This plate is the moving member of a vertical axis that carries a glue valve on a rod; 300 a year. Datum: midway between two guide blocks, on their tops. Heights are along the travel, sides across it, seen from the front.

- Guide blocks at ±51 high, M4 threads on a 26 square.
- Belt anchor 29 to the right: M4 threads at 0 and ±14.5 high.
- Two rod clamps on the front at ±22 high, with M4 screws ±14 to the sides.
- Home flag behind, with M3 screws at ±6 high, 18 to the left.
- Balance spring's post behind, 67 to the right and 60 down.
- Lower buffer, 15 in diameter, 49 to the right and 4 ahead of datum. Its face meets the slide 76 below datum.

The housing leaves 89 to the right and 39 to the left. Moving mass is 6.7 kg with payload, at 250 mm/s.

Everything bolts to one plane, so the slide is a flat plate of 6061, 8 thick, milled to outline. Its mid-plane then lies 4 ahead of datum, on the buffer's axis, and the plate's lower edge serves as the striker.

The main field is 146 high and 66 wide, enough for guide blocks, belt anchor, rod clamps and flag. Only the lowest 28 mm reach out a further 40 to the right, for buffer and spring post. Cutting away the rest above that foot saves 0.1 kg of lifted mass, and an 8 mm radius eases the inner corner.

Stopping 6.7 kg from 250 mm/s takes 0.2 J, some 250 N if the buffer gives 1.6 mm. At 49 mm from the rail this is 12 N m, or about 120 N on each guide block.

The rod clamps' M4 threads and the flag's M3 threads run through the full 8 mm.

The part in OpenSCAD (millimetres):

```openscad
// Z slide. The origin lies 29 to the right of the datum, on the belt anchor's line; x runs up, y to the left and z ahead.

$fn = 96;

SIDES = [-1, 1];
CLEAR_M4 = 4.5;
RAIL_V = 29;
BLOCK_U = 51;
BLOCK_HOLES = 26;
PLATE_T = 8;
ANCHOR_SCREWS = [for (u = [-14.5, 0, 14.5]) [u, 0]];
BUFFER_L = 15;
SENSOR_V = 58;
FLAG_SCREWS = [[-6, 47], [6, 47]];
TRAVEL_Z = 106;  // buffer to buffer, 3 past each end of the working stroke
Z_MID = 651;
HEAD_BOTTOM = 501;
BOTTOM_T = 6;
ROD_CLAMP_U = [-22, 22];
ROD_SCREWS = [-14, 14];
SLIDE_FOOT = HEAD_BOTTOM + BOTTOM_T + BUFFER_L + TRAVEL_Z / 2 - Z_MID;
POST_V = -38;
POST_SLIDE_U = -60;
CORNER_R = 3;
INNER_R = 8;
eps = 0.01;

BLOCK_SCREWS = [
    for (s = SIDES, a = SIDES, b = SIDES)
        [s * BLOCK_U + a * BLOCK_HOLES / 2, RAIL_V + b * BLOCK_HOLES / 2]
];

module holes(points, d) {
    for (p = points)
        translate([p[0], p[1], -eps])
            cylinder(d = d, h = PLATE_T + 2 * eps);
}

module outline() {
    offset(r = CORNER_R) offset(delta = -CORNER_R)
        offset(r = -INNER_R) offset(delta = INNER_R)
            polygon([
                [SLIDE_FOOT, POST_V - 8],
                [-48, POST_V - 8],
                [-48, -6],
                [70, -6],
                [70, SENSOR_V + 2],
                [SLIDE_FOOT, SENSOR_V + 2]
            ]);
}

module carriage_holes() {
    holes(concat(BLOCK_SCREWS, ANCHOR_SCREWS), CLEAR_M4);
    holes(FLAG_SCREWS, 3);
}

module slide() {
    difference() {
        linear_extrude(height = PLATE_T) outline();
        carriage_holes();
        holes([for (u = ROD_CLAMP_U, v = ROD_SCREWS) [u, RAIL_V + v]], 4);
        holes([[POST_SLIDE_U, POST_V]], CLEAR_M4);
    }
}

slide();
```
